Fifteen capped microtubes are to be held and heated evenly in a removable carrier, which sits on a flat plate at up to 100 °C fed with 48 W. The tubes are 10.8 mm wide and 41 long with 13 mm rims, taper 9.5° a side to a 2.9 mm tip radius, and must stand at least 7 mm proud. From the centre of the plate's top, the bay's floor is 72 × 48 mm and widens upwards, and M3 threads 6 mm deep lie at (-21, 7.5) and (21, -7.5) for M3 × 25 cap screws; a lifting rod has an M5 end 8 mm long. The carrier is washed, autoclaved and leaned on with 100 N, must heat quickly, and is needed 5,000 times a year.

Quick, even heating and a light lift call for aluminium; 6061-T6 mills cleanly and is anodised against washing. At 71 × 47 mm the block has 0.5 mm a side at the bay's floor, and a 0.8 mm chamfer below leads it in.

Wells are 11 mm wide on a 14 × 15 mm pitch, which leaves 1 mm between rims and 3 mm of metal between wells. They follow the tube's cone to within 0.1 mm, so little air lies between. A depth of 33 mm in a height of 34 leaves a 1 mm floor and 8 mm of tube to grip.

The screws pass between four wells each. Counterbores 6 mm wide and 13.5 deep sink the heads and let the M3 × 25 take 4.5 mm of thread. The M5 lifting hole, threaded 10 deep, is at (7, 7.5), because a well occupies the centre.

The part in OpenSCAD (millimetres):

```openscad
// Block.

$fn = 48;
eps = 0.01;

SCREW_HOLE = 3.4;

BLOCK_L = 71;
BLOCK_W = 47;
BLOCK_H = 34;
BLOCK_R = 1;
BLOCK_CHAMFER = 0.8;

COLUMNS = 5;
ROWS = 3;
PITCH_X = 14;
PITCH_Y = 15;

WELL_D = 11;
WELL_DEPTH = 33;
WELL_CONE = 9.5;
WELL_TIP_R = 3;
LEAD_IN = 0.5;

BLOCK_SCREWS = [for (s = [-1, 1]) [s * 1.5 * PITCH_X, -s * PITCH_Y / 2]];
CBORE_D = 6;
CBORE_DEPTH = 13.5;

// M5 for the lifter
LIFTER = [PITCH_X / 2, PITCH_Y / 2];
LIFTER_D = 5;
LIFTER_DEPTH = 10;
LIFTER_DRILL = 4.2;
LIFTER_DRILLED = 13;

// A block with rounded corners and a chamfer around its bottom.
module body() {
    hull()
        for (x = [-1, 1], y = [-1, 1])
            translate([x * (BLOCK_L / 2 - BLOCK_R), y * (BLOCK_W / 2 - BLOCK_R), 0]) {
                cylinder(r1 = BLOCK_R - BLOCK_CHAMFER, r2 = BLOCK_R, h = BLOCK_CHAMFER);
                translate([0, 0, BLOCK_CHAMFER])
                    cylinder(r = BLOCK_R, h = BLOCK_H - BLOCK_CHAMFER);
            }
}

// A microtube's outside, with its tip at the origin and a lead-in at the top.
module tube_shape(d, length, tip_r) {
    x = tip_r * cos(WELL_CONE);
    z = tip_r * (1 - sin(WELL_CONE));
    steps = 6;
    rotate_extrude()
        polygon(concat(
            [for (i = [0 : steps])
                let (a = -90 + (90 - WELL_CONE) * i / steps)
                [tip_r * cos(a), tip_r * (1 + sin(a))]],
            [
                [d / 2, z + (d / 2 - x) / tan(WELL_CONE)],
                [d / 2, length - LEAD_IN],
                [d / 2 + (LEAD_IN + eps) * tan(30), length + eps],
                [0, length + eps]
            ]
        ));
}

// A hole that goes down from the top of the block.
module hole(d, depth) {
    translate([0, 0, BLOCK_H - depth])
        cylinder(d = d, h = depth + eps);
}

difference() {
    body();

    for (i = [0 : COLUMNS - 1], j = [0 : ROWS - 1])
        translate([
            (i - (COLUMNS - 1) / 2) * PITCH_X,
            (j - (ROWS - 1) / 2) * PITCH_Y,
            BLOCK_H - WELL_DEPTH
        ])
            tube_shape(WELL_D, WELL_DEPTH, WELL_TIP_R);

    for (p = BLOCK_SCREWS)
        translate(p) {
            hole(SCREW_HOLE, BLOCK_H + eps);
            hole(CBORE_D, CBORE_DEPTH);
        }

    translate(LIFTER) {
        hole(LIFTER_D, LIFTER_DEPTH);
        hole(LIFTER_DRILL, LIFTER_DRILLED);
    }
}
```
